A hose stem has to be clamped by hand to an air unit's port, an M10 x 1.5 stud 8 to 12 mm long, and this part does the clamping. The stem has a 5.2 mm collar, 2.4 mm long, followed by a flange 7.7 mm in diameter and 3.5 mm long; the stud's end must seat on the flange's front face. The part goes on over the stem's 4.8 mm barb before the hose is fitted, and must then turn freely and stay on. Air at 100 kPa in the 5.6 mm port pushes the joint apart with only 2.5 N, so the hand's tightening is the larger load. Users connect it often, with one weak hand. We need 20,000 a year.

Acetal cuts cleanly and stands repeated screwing. The nut is injection moulded with a plain bore and then tapped, which spares the mould an unscrewing core.

A 2 mm end wall with a 5.5 mm hole passes the 4.8 mm barb and turns on the 5.2 mm collar, but the 7.7 mm flange cannot pull through.

The nut is 12.5 mm long. From its mouth to the flange's front face is 7 mm, so the stud engages for a little over 4.6 turns, and even an 8 mm stud seats. The thread is 8 mm deep, 1 mm past that face, so the stud stops on the flange before it runs out of thread.

Outside, 14 mm with twelve flutes gives weak fingers a grip. About 1.3 mm of wall is left between a flute and the thread at the mouth.

The model, in FreeCAD:

```python
"""Union nut."""

import math

import FreeCAD as App
import Part
from FreeCAD import Vector

DRAFT = 0.6
NUT_D, NUT_L, NUT_THREAD, NUT_PITCH, NUT_TAP, NUT_WALL, FLUTES = 14, 12.5, 10, 1.5, 8, 2, 12
COLLAR_D = 5.2


def make_union_nut(tapped=True):
    core = NUT_THREAD - NUT_PITCH
    inset = NUT_L * math.tan(math.radians(DRAFT))
    axis = Vector(0, 0, 1)

    # The body narrows towards the top while the flutes widen.
    nut = Part.makeCone(NUT_D / 2, NUT_D / 2 - inset, NUT_L)
    nut.rotate(Vector(0, 0, 0), axis, 180 / FLUTES)
    flutes = []
    for i in range(FLUTES):
        flute = Part.makeCone(1.2, 1.2 + inset, NUT_L, Vector(NUT_D / 2 + 0.6, 0, 0))
        flute.rotate(Vector(0, 0, 0), axis, (i + 0.5) * 360 / FLUTES)
        flutes.append(flute)
    nut = nut.cut(flutes)

    nut = nut.cut(Part.makeCylinder(COLLAR_D / 2 + 0.15, NUT_WALL))
    nut = nut.cut(Part.makeCone(core / 2 - 0.2, core / 2, NUT_L - NUT_WALL, Vector(0, 0, NUT_WALL)))
    if tapped:
        nut = nut.cut(Part.makeCylinder(NUT_THREAD / 2, NUT_TAP, Vector(0, 0, NUT_L - NUT_TAP)))
    return nut


result = make_union_nut()
Part.show(result)
```
